When a robot's upper arm overruns its travel, a steel cup on the arm strikes this part from the side and folds at about 32 kN, with the cup's axis 19 mm from the face on which the part stands. The part sits in a bore of the iron turret, 28 mm wide and 45 deep with an M12 thread in its floor, and carries a bought urethane sleeve, 28 mm inside, 36 outside and 32 long, that must not slide off. The arm's back passes 40 mm from the face, the cup is 20 mm wide, oil and dust are about, and 600 are needed a year.

The blow bends the post like a short cantilever: 32 kN x 19 mm = 608 N m at the mouth of the bore. With a 13.5 mm screw hole through a 28 mm shank, that is 298 MPa, and about a fifth more just inside the bore. Mild steel would yield at the first overrun. Hardened and tempered 42CrMo4 stays elastic.

It is turned from bar. The shank is 27.96 mm, a sliding fit in the turret and the sleeve alike, and fills the full 45 mm of bore, so the seat takes the blow and the M12 screw only keeps the post in.

A head 33 mm wide and 3 thick holds the sleeve. It is smaller than the sleeve and starts 32 mm out, while the cup reaches only to 29. The counterbore hides the screw's head, and the post ends 35 mm out, 5 short of the arm.

CAD program (build123d, mm):

```python
"""Shoulder post."""

import math
from typing import NamedTuple
from build123d import *

LEAD_IN = 0.5
DRILL_POINT = 140
SLIP = 0.04
CLEARANCE = {3: 3.4, 4: 4.5, 5: 5.5, 6: 6.6, 8: 9, 10: 11, 12: 13.5, 16: 18}
CAP_HEAD = {3: (5.5, 2.5), 4: (7, 3), 5: (8.5, 4), 6: (10, 5), 8: (13, 6), 10: (16, 8), 12: (18, 10), 16: (24, 14)}  # across, key


class Post(NamedTuple):
    """Steel stop post under a urethane sleeve; its spigot stands in a bored seat, and its screw only keeps it there."""
    d: float
    spigot: float
    high: float
    m: int
    sleeve_d: float


POST_HEAD = 3
SHOULDER_POST = Post(28, 45, 35, 12, 36)


def top(z, x=0, y=0):
    return Plane((x, y, z), (1, 0, 0), (0, 0, 1))


def outline(corners):
    """A face through corners (x, y) or (x, y, radius)."""
    points, turns = [Vector(c[0], c[1]) for c in corners], []
    for k, (here, corner) in enumerate(zip(points, corners)):
        back, on = (points[k - 1] - here).normalized(), (points[(k + 1) % len(points)] - here).normalized()
        r, half = (corner[2] if len(corner) > 2 else 0), math.radians(back.get_angle(on)) / 2
        run = r / math.tan(half)
        turns.append((here + back * run, here + (back + on).normalized() * (r / math.sin(half) - r) if r else None, here + on * run))
    with BuildSketch() as sketch:
        with BuildLine():
            for k, (start, crown, end) in enumerate(turns):
                if (turns[k - 1][2] - start).length > 1e-6:
                    Line(turns[k - 1][2], start)
                if crown is not None:
                    ThreePointArc(start, crown, end)
        make_face()
    return sketch.sketch


def steps(start, *lands):
    """The corners (radius, z) of stepped diameters, each given as (diameter, z of its end)."""
    ends = [start, *(z for _, z in lands)]
    return [(d / 2, z) for (d, _), *pair in zip(lands, ends, ends[1:]) for z in pair]


def section_of(outside, inside, edge=LEAD_IN):
    """The half section between two rising chains of corners, with every outer edge chamfered."""
    points, section = [Vector(p) for p in (*outside, *inside[::-1])], []
    for k, here in enumerate(points):
        back, on = points[k - 1] - here, points[(k + 1) % len(points)] - here
        if edge and here.X > 0 and on.cross(back).Z > 0 and abs(back.dot(on)) < 1e-6 and min(back.length, on.length) > 2 * edge:
            section += [here + back.normalized() * edge, here + on.normalized() * edge]
        else:
            section.append(here)
    return [(p.X, p.Y) for p in section]


def shaft(start, *lands, bore=0, edge=LEAD_IN):
    return section_of(steps(start, *lands), steps(start, (bore, lands[-1][1])), edge)


def turned(section, face=Plane.XY):
    with BuildPart() as part:
        revolve(Plane.XZ * outline(section), Axis.Z)
    return part.part if face is Plane.XY else face * part.part


class Holes(NamedTuple):
    """Like holes drilled into a face; sink is the diameter and height of a counterbore that stands on that face."""
    name: str
    face: Plane
    at: list
    d: float
    depth: float
    thread: tuple = ()
    sink: tuple = ()
    reamed: bool = False
    point: float = DRILL_POINT

    def places(self, lift=0):
        return [self.face.location * Pos(x, y, lift) for x, y in self.at]

    def cutters(self):
        tip = self.depth + self.d / 2 / math.tan(math.radians(self.point / 2))
        mouth = 0 if self.sink else 1
        lands = [(self.d, -self.thread[1]), (self.thread[0], mouth)] if self.thread else [(self.d, mouth)]
        side = steps(-self.depth, *lands, *([self.sink] if self.sink else []))
        hole = turned([(0, -tip), *side, (0, side[-1][1])])
        return [place * hole for place in self.places()]


def machine(*features):
    """Takes machined features off the part that is being built."""
    for feature in features:
        cutters = feature.cutters()
        for cutter in [cutters] if isinstance(feature, Holes) else cutters:
            add(cutter, mode=Mode.SUBTRACT)


def post_section(post):
    """The head keeps the sleeve on, and passes beside the crush cups."""
    return shaft(-post.spigot, (post.d - SLIP, post.high - POST_HEAD), (post.sleeve_d - 3, post.high))


def post_hole(post):
    grip = post.spigot + post.high - post.m
    return Holes("screw hole", top(post.high - post.m), [(0, 0)], CLEARANCE[post.m], grip + 0.2, sink=(CAP_HEAD[post.m][0] + 1, post.m + 1))


with BuildPart() as part:
    add(turned(post_section(SHOULDER_POST)))
    machine(post_hole(SHOULDER_POST))

result = part.part
```
